- Closes an insulated battery box on a polar rover. It comes off for every charge, in gloves, and must fit either way round.
- Datum: top face of the box's rim, 708 x 436 mm outside, with a mouth of 534 x 320 mm and 12 mm corners.
- At one end the rim has a notch for the leads. Next to the mouth it dips to 24 mm below the datum, and the leads need the lower part of it. It is also the batteries' vent, and must stay open.
- Beyond the notched end stands a 10 mm mast, 2 mm clear of the rim. Its antenna hangs over the last 70 mm of the lid; the lowest part, the antenna's adapter, is 179 mm above the datum.
- A 25 mm ratchet strap passes over the lid at mid-length and down both sides. It must not slip along.
- A hold-down beam is glued underneath, along the middle, and reaches 128 mm below the datum. If the rover tips over, it pushes on the lid with 445 N.
- A stop button's head ends 92 mm above the datum and must stand at least 10 mm proud of the lid.
- Outside air down to -25 °C. Ten a year.

Both ends are alike, so there is no wrong way to put it on. It can't go straight up, though: before the hold-down cleared the rim, the lid's end would be at 75 + 128 = 203 mm, in the antenna. Nor can it be tilted straight from the rim, where it would jam between the mast and the far end of the mouth. Lift it level by 95 mm first, which brings its end to 75 + 95 = 170 mm, just under the adapter. Then raise the end away from the mast by another 40 mm, so that the hold-down clears the rim there, and draw the lid out from under the antenna. A plug of 533 x 319 mm finds the mouth with 0.5 mm all round. It is 12 mm deep, which leaves the lower half of the lead notch open.

The body is 77 mm of foam, routed from below and above. That keeps the button 15 mm proud. It loses little heat: 0.04/0.083 = 0.48 W/m²K through the recessed middle and the plug. The thickness also makes it a stiff beam between the hold-down and the strap.

The strap lies in a groove 40 mm wide, 6 mm deep across the top and 7 mm deep in both sides, so it can't wander. A recess of 500 x 280 mm shares the groove's depth. The top edge is rounded to 10 mm, and the last 80 mm at each end lie 2 mm lower.

In the strap's groove both top corners are rounded to 50 mm. With the rover on its back each side of the strap pulls with 445/2 = 223 N. The lid is of firm XPS board, which yields at about 0.3 MPa, so the strap would crush a square corner to a radius of 223/(0.3 x 25) = 30 mm and go slack. On 50 mm it presses with 223/(25 x 50) = 0.18 MPa. The rounding begins 211 - 50 = 161 mm from the middle, just outside the mouth, so the foam over the mouth keeps its thickness.

CAD program (CadQuery, mm):

```python
"""Box lid."""

import cadquery as cq

BOX_L = 644
BOX_W = 430
BOX_R = 12
SEAM_Z = 585
TOP_Z = 662
BAND, LEDGE_L = 3, 708
BAND_W = BOX_W + 2 * BAND
BAND_R = BOX_R + BAND
FOAM_T = 45
ROOM_L, ROOM_W = BOX_L - 2 * FOAM_T, BOX_W - 2 * FOAM_T
MOUTH_L = ROOM_L - 20
MOUTH_W = ROOM_W - 20
MOUTH_R = 12
PLUG_H = 12
GROOVE_W, GROOVE_DEPTH, GROOVE_R = 40, 4, 50  # on this radius the strap turns the top corners, and doesn't crush XPS board of 0.3 MPa
LID_EDGE, RECESS_L, RECESS_W, RECESS_R, RECESS_DEPTH = 10, 500, 280, 15, 6
LID_END, LID_STEP = 80, 2  # both ends of the lid's top lie a little lower than the border beside the recess


def rounded(length, width, radius, amount, z=0):
    """A block with round upright corners, extruded by amount from height z."""
    return (
        cq.Workplane("XY", origin=(0, 0, z))
        .rect(length, width)
        .extrude(amount)
        .edges("|Z")
        .fillet(radius)
    )


height = TOP_Z - SEAM_Z
lid = rounded(LEDGE_L, BAND_W, BAND_R, height).faces(">Z").edges().fillet(LID_EDGE)

# the strap's groove: all that lies outside its round-cornered bed, over the top and down both sides
bed = (
    cq.Workplane("YZ")
    .rect(BAND_W - 2 * (BAND + GROOVE_DEPTH), 2 * (height - RECESS_DEPTH))
    .extrude(GROOVE_W / 2, both=True)
    .edges("|X")
    .fillet(GROOVE_R)
)
groove = (
    cq.Workplane("YZ")
    .rect(2 * BAND_W, 2 * BAND_W)
    .extrude(GROOVE_W / 2, both=True)
    .cut(bed)
)
lid = lid.cut(groove)

end_x = (LEDGE_L - LID_END) / 2
ends = (
    cq.Workplane("XY", origin=(0, 0, height))
    .pushPoints([(-end_x, 0), (end_x, 0)])
    .rect(LID_END, BAND_W)
    .extrude(-LID_STEP)
)
lid = lid.cut(ends)
lid = lid.cut(rounded(RECESS_L, RECESS_W, RECESS_R, -RECESS_DEPTH, height))
lid = lid.union(rounded(MOUTH_L - 1, MOUTH_W - 1, MOUTH_R, -PLUG_H))

result = lid
```
